A rider's left foot drives an electric bicycle through this arm, whose pedal axis lies 170 mm from the bottom bracket spindle. Counting outward from the bicycle's mid-plane, frame parts within the arm's sweep reach 80 mm, the spindle's square end (12.65 mm, tapered 2 degrees a side) stops at 92.6 mm, and the pedal's collar seats at 105 mm; the pedal has a left-hand 9/16 x 20 thread, and an M8 bolt with a 19 mm flange holds the arm on. A heavy rider may stand on the pedal with 1,200 N, 62 mm outside its seat; workshops use an M22 x 1 puller, and 30,000 are made a year.

The standing rider both bends and twists the arm. Beside the hub, where it is 33 mm wide and 13 mm thick, 1,200 N gives about 78 MPa in bending and 57 MPa in torsion. Together that is about 125 MPa, under half the yield of 6061-T6, so I forge it in that alloy.

The arm lies between 92 and 105 mm from the mid-plane, 12 mm clear of the frame. Only the hub reaches further in, to 78 mm, for a long grip on the square. That square is broached to 12.4 mm at its outer end, slightly under the spindle's size, so the bolt draws the taper tight.

A taper drawn up like that will not come off by hand, so the bolt's recess is threaded M22 x 1 for the puller. The pedal end is a 34 mm round with about 10 mm of metal round the thread.

Sides have 5 degrees of draft from the parting plane. Its left-hand thread is tapped after forging.

CAD program (CadQuery, mm):

```python
"""Left crank."""

from math import radians, tan
import cadquery as cq

INCH = 25.4
DRAFT = 5
CRANK_L = 170
CRANK_X = 78
CRANK_FACE = 105
CRANK_T = 13
CRANK_SINK = 10
SQUARE = 12.4
SQUARE_TAPER = 2
PEDAL_THREAD = 9 / 16 * INCH
PULLER_D = 22
PULLER_L = 8.5


def disc(d, z0, z1, x=0):
    return cq.Workplane("XY", origin=(x, 0, z0)).circle(d / 2).extrude(z1 - z0)


def turned(*corners):
    """A half section of (diameter, z) corners, revolved about Z."""
    half = cq.Workplane("XZ").polyline([(d / 2, z) for d, z in corners]).close()
    return half.revolve(360, (0, 0, 0), (0, 1, 0))


def forged(outline, h):
    """Drafted both ways from the parting at z = 0, with rounded edges."""
    half = cq.Workplane("XY").placeSketch(outline).extrude(h / 2, taper=DRAFT)
    half = half.faces(">Z").edges().fillet(1.5)
    return half.union(half.mirror("XY"))


def crank_forging():
    """Z runs outward from the inner face of the hub."""
    middle = CRANK_FACE - CRANK_X - CRANK_T / 2
    arm_corners = cq.selectors.BoxSelector(
        (0, 5, -1), (CRANK_L, 20, 1)
    ) + cq.selectors.BoxSelector((0, -20, -1), (CRANK_L, -5, 1))
    outline = (
        cq.Sketch()
        .circle(22)
        .polygon([(0, -17), (CRANK_L, -13), (CRANK_L, 13), (0, 17), (0, -17)])
        .push([(CRANK_L, 0)])
        .circle(17)
        .reset()
        .clean()
        .vertices(arm_corners)
        .fillet(4)
        .reset()
    )
    return (
        forged(outline, CRANK_T)
        .union(turned((0, -middle), (31, -middle), (35, 0), (0, 0)))
        # the root of the hub on the inner face of the arm
        .edges(cq.selectors.NearestToPointSelector((0, 0, -CRANK_T / 2)))
        .fillet(2)
        .translate((0, 0, middle))
    )


def crank():
    face = CRANK_FACE - CRANK_X
    depth = face - CRANK_SINK
    # the square is SQUARE wide at its outer end and widens towards the inner face
    mouth = SQUARE + 2 * depth * tan(radians(SQUARE_TAPER))
    square = cq.Workplane("XY").rect(mouth, mouth).extrude(depth, taper=SQUARE_TAPER)
    return (
        crank_forging()
        .cut(disc(PULLER_D - 1, face - CRANK_SINK, face))
        .cut(disc(PULLER_D, face - PULLER_L, face))
        .cut(square)
        .cut(disc(PEDAL_THREAD, 0, face, x=CRANK_L))
    )


result = crank()
```
